Four upright links push up a robot's cast aluminium lift frame. Each needs a piece under the frame that holds its upper pin. All four should be one and the same part, left and right.

Measure from the pin's axis, which is level:

- The frame's milled pad is 20 mm above it, 64 mm long and 24 wide.
- The pin is 20 mm in diameter and must sit fast. It stands out on one side, where the middle of the link is 8.3 mm from your part's face.
- A lever's eye of 18 mm radius swings up in the same plane as your part. At its closest its centre is 20.8 mm behind the pin and 29.5 below.

The worst link pushes with 3.5 kN, with an off-centre load under braking. The pins' places on the frame must repeat without adjustment. That makes 4,000 a year.

The link only pushes upward, so the steel that matters is the 10 mm between pin and frame. Below the pin just enough is left to close the eye. The lug ends 16 mm under the axis in a tapered, rounded tip, which passes the lever's eye with 1.9 mm to spare. A full round eye of 18 mm radius would leave only 0.1 mm.

It is S355, laser cut, faced to 20 mm and reamed for a pressed pin. The top edge is then milled, square to the faces and 20 mm from the bore's axis: it sets the pin's height and tilt, and a laser can leave it some tenths of a millimetre out in plate this thick. The outline is symmetrical, so one part serves both sides.

The push acts 8.3 mm outside the lug and tries to tip it about its edge. Two M6 screws, 10 mm in from that edge, hold it with 3,500 × 8.3 / 10 = 2,900 N between them, which is light work for M6. They stand 44 mm apart, clear of the pin's bore, with threads 11 mm deep. Two 6 mm dowels between them fix the place. The lug is zinc plated.

The part in FreeCAD (millimetres):

```python
"""Frame lug, drawn about its pin's axis, which is z here; y is up, and the link lies beyond the face at z = 20."""

from math import asin, cos, degrees, radians, sin
import FreeCAD as App
import Part
from FreeCAD import Vector

LOAD_Z, STROKE = 310, 60
PLATFORM_T = 12
PITCH = {3: 0.5, 4: 0.7, 5: 0.8, 6: 1, 8: 1.25, 10: 1.5}
DOWEL_D = 6
THICK_PLATE = 20
SHAFT_Y = (-104, 208)
SHAFT_Z = 95
LEVER = 60
LINK = 112
SWING = degrees(asin(STROKE / 2 / LEVER))
PIN_D = 20
RING_H = 32
RING_PILOT = 2
FRAME_Z = LOAD_Z - PLATFORM_T + RING_PILOT - RING_H
FRAME_PAD = 11
LUG_W = 60
LUG_SCREW_SPAN = 44
LUG_DOWEL_SPAN = 22
LUG_DOWEL_DEPTH = 6
LUG_THREAD = 11
LUG_TIP_W, LUG_DROP = 12, 16  # the tip, below the pin, clears the lever's eye at its closest


def polar(r, angle, centre=(0, 0)):
    return centre[0] + r * cos(radians(angle)), centre[1] + r * sin(radians(angle))


def grid(dx, dy, centre=(0, 0)):
    """The corners of a rectangle, or the two ends of a line if one side is 0."""
    return [(centre[0] + x, centre[1] + y) for x in sorted({dx / 2, -dx / 2}, reverse=True) for y in sorted({dy / 2, -dy / 2})]


def plate(points, thickness):
    """A polygonal plate; a third number rounds that corner."""
    corners = [Vector(p[0], p[1], 0) for p in points]
    shape = Part.Face(Part.makePolygon(corners + corners[:1])).extrude(Vector(0, 0, thickness))
    for p in points:
        if len(p) > 2:
            middle = Vector(p[0], p[1], thickness / 2)
            shape = shape.makeFillet(p[2], [e for e in shape.Edges if (e.CenterOfMass - middle).Length < 0.001])
    return shape


def holes(shape, points, d, z0, z1, plane=App.Placement()):
    axis = plane.Rotation.multVec(Vector(0, 0, 1))
    for x, y in points:
        shape = shape.cut(Part.makeCylinder(d / 2, z1 - z0, plane.multVec(Vector(x, y, z0)), axis))
    return shape


def tapped(shape, points, d, top, depth, plane=App.Placement()):
    """Blind threads, drilled three pitches deeper."""
    shape = holes(shape, points, d, top - depth, top, plane)
    return holes(shape, points, d - PITCH[d], top - depth - 3 * PITCH[d], top, plane)


def lead_ins(shape, points, d, z, size=0.5):
    """Chamfers the mouths of holes in a face at z that looks along +z."""
    for x, y in points:
        shape = shape.cut(Part.makeCone(d / 2, d / 2 + size, size, Vector(x, y, z - size)))
    return shape


CENTRE = [(0, 0)]
EDGEWISE = App.Placement(Vector(0, 0, 0), App.Rotation(Vector(1, 0, 0), -90))  # for holes in a plate's edge; the plate lies at negative y here
LEVER_PINS = [polar(LEVER, 180 - SWING, (y, SHAFT_Z)) for y in SHAFT_Y]
LUG_PINS = [(y, z + LINK) for y, z in LEVER_PINS]
LUG_H = FRAME_Z - FRAME_PAD - LUG_PINS[0][1]

part = plate([(LUG_W / 2, LUG_H), (-LUG_W / 2, LUG_H), (-LUG_W / 2, 4, 4),
              (-LUG_TIP_W / 2, -LUG_DROP, 12), (LUG_TIP_W / 2, -LUG_DROP, 12), (LUG_W / 2, 4, 4)], THICK_PLATE)
part = holes(part, CENTRE, PIN_D, 0, THICK_PLATE)
part = lead_ins(part, CENTRE, PIN_D, THICK_PLATE)
part = tapped(part, grid(LUG_SCREW_SPAN, 0, (0, -THICK_PLATE / 2)), 6, LUG_H, LUG_THREAD, EDGEWISE)
part = holes(part, grid(LUG_DOWEL_SPAN, 0, (0, -THICK_PLATE / 2)), DOWEL_D + 0.05, LUG_H - LUG_DOWEL_DEPTH, LUG_H, EDGEWISE)

result = part
Part.show(result)
```
